We need the moving column of a benchtop evaporator, 300 a year. It carries the tilting head, handle and control box, and slides over a fixed post.

Datum: front end of the head's barrel, on its axis. Sizes are right/back; heights from the axis.

- Barrel: 116 mm across, runs straight back, goes in from the left. It rests on nylon edging, 0.8 mm thick, for 4 mm edges. An 8 mm lock stud pulls it right, 48 back. A 10 mm screw head on its right side, 154 back, must stop it 12 degrees either side of level.
- Post: 6.5 to 123.5 right, 6.5 to 149.5 back, front right corner cut from 77 right to 38 back. With the lift up its top is at -230; with the lift down the deck is at -243. The lift moves only while its rocker is held.
- Carriage: face at 126 right, M4 threads 51 and 145 back, at -100 and -35.
- Handle: its plate lies on the front wall and reaches down to -120. M5 screws 15 right, at -113 and -68; between them, at -81, a 10 mm hole for the cable and its bush; 100 N down, 205 mm ahead.
- Control box: sits at +107. Its flanges hang inside the side walls, with M3 threads at +97: 24 and 132 back on the left, 56 and 132 back on the right.

Wiped with ethanol.

A closed tube that follows the post is an extrusion: 6063-T6, 130 x 156 mm outside with the corner cut off, painted white. The 4 mm wall suits the edging strips and leaves 2.5 mm to the post.

It is 340 mm long. The lower end, at -233, still overlaps the post by 3 mm with the lift up and stays 10 mm off the deck with it down. That gap can still pinch a finger; the guard is the rocker, which must be held to move the lift.

The barrel's axis lies in the left face, so a half-round cut through front and rear walls makes an open cradle and the barrel goes in from the side. Its radius is 58.9 mm: barrel, 0.8 mm of nylon and 0.1 for paint. The stud pulls through an 8.2 mm hole in the right wall. A notch in the rear wall catches the stop screw at both ends of the tilt.

The handle pulls its upper screw with about 100 x 205 / 52 = 394 N. A flat rib inside thickens the wall there to 5 mm, six turns of M5 thread, and still clears the post by 1.5 mm. The carriage screws are countersunk to lie flush.

CAD program (CadQuery, mm):

```python
"""Column. x runs right and y back from the datum; z = 0 lies 355 mm below it, so the barrel's axis is at HEAD_Z."""

from math import cos, radians, sin, sqrt
import cadquery as cq

COLUMN_W, COLUMN_D, COLUMN_WALL, COLUMN_Z, COLUMN_TOP = 130, 156, 4, 122, 462
COLUMN_PLAN = [(0, 0), (79, 0), (COLUMN_W, 35), (COLUMN_W, COLUMN_D), (0, COLUMN_D)]
LIFT_DOWN = 45
POST_TOP = 200
CARRIAGE_H = 85
CARRIAGE_Z = POST_TOP + LIFT_DOWN
CARRIAGE_SCREWS = [(y, CARRIAGE_Z + z) for y in (51, 145) for z in (10, CARRIAGE_H - 10)]
HANDLE_X = 15
MOUNT_SCREWS = (242, 287)
MOUNT_CABLE = 274
MOUNT_WALL, CABLE_HOLE = 5, 10  # the column's wall behind the handle's plate, and the plate's hole for the cable bush; the column's own hole is 1 mm wider
HEAD_Z = 355
TILT_RANGE = (-19, 5)
TILT_HALF = (TILT_RANGE[1] - TILT_RANGE[0]) / 2
BARREL_R = 58
CRADLE_MOUTH = (6, BARREL_R + 1.5)
LINER_T = 0.8
CRADLE_R = BARREL_R + LINER_T + 0.1  # with room for the paint
LOCK_Y = 48
STOP_NOTCH = (BARREL_R + 8.5, (BARREL_R + 6) * sin(radians(TILT_HALF)) + 5 * cos(radians(TILT_HALF)))  # its ends stop the head of an M6 screw in the barrel
BOX_SCREW_Z = 452
BOX_SCREW_YS = ((24, 132), (56, 132))

height = COLUMN_TOP - COLUMN_Z
base = cq.Workplane("XY", origin=(0, 0, COLUMN_Z))
bore = (
    base.polyline(COLUMN_PLAN).close()
    .offset2D(-COLUMN_WALL, "intersection")
    .extrude(height)
    .edges("|Z").fillet(1.5)
)
pad = (
    cq.Workplane("XY", origin=(HANDLE_X, MOUNT_WALL - 1, COLUMN_Z))
    .rect(14, 2)
    .extrude(height)
    .edges("|Z").fillet(0.8)
)

# cradle of the barrel
mouth_x, mouth_z = CRADLE_MOUTH
mouth_start = sqrt(CRADLE_R**2 - mouth_x**2)
cradle = (
    cq.Workplane("XZ", origin=(0, 0, HEAD_Z))
    .moveTo(-mouth_x, -mouth_z)
    .lineTo(mouth_x, -mouth_z)
    .lineTo(mouth_x, -mouth_start)
    .threePointArc((CRADLE_R, 0), (mouth_x, mouth_start))
    .lineTo(mouth_x, mouth_z)
    .lineTo(-mouth_x, mouth_z)
    .close()
    .extrude(-COLUMN_D)
)
stop_notch = (
    cq.Workplane("XZ", origin=(0, COLUMN_D, HEAD_Z))
    .rect(2 * STOP_NOTCH[0], 2 * STOP_NOTCH[1])
    .extrude(COLUMN_WALL)
    .edges("|Y").fillet(3.5)
)

column = (
    cq.Workplane("XY", origin=(0, 0, COLUMN_Z))
    .polyline(COLUMN_PLAN).close()
    .extrude(height)
    .edges("|Z").fillet(1.5)
    .cut(bore)
    .union(pad)
    .cut(cradle)
    .cut(stop_notch)
)

left = cq.Workplane("ZY")
right = cq.Workplane("YZ", origin=(COLUMN_W, 0, 0))
front = cq.Workplane("XZ")

column = (
    column.copyWorkplane(right)
    .pushPoints(CARRIAGE_SCREWS).cskHole(4.5, 9, 90, depth=5)
    .copyWorkplane(left)
    .pushPoints([(BOX_SCREW_Z, y) for y in BOX_SCREW_YS[0]]).hole(3.4, 5)
    .copyWorkplane(right)
    .pushPoints([(y, BOX_SCREW_Z) for y in BOX_SCREW_YS[1]]).hole(3.4, 5)
    .copyWorkplane(right)
    .pushPoints([(LOCK_Y, HEAD_Z)]).hole(8.2, 5)
    .copyWorkplane(front)
    .pushPoints([(HANDLE_X, z) for z in MOUNT_SCREWS]).hole(5, 6)
    .copyWorkplane(front)
    .pushPoints([(HANDLE_X, MOUNT_CABLE)]).hole(CABLE_HOLE + 1, 6)
)

result = column
```
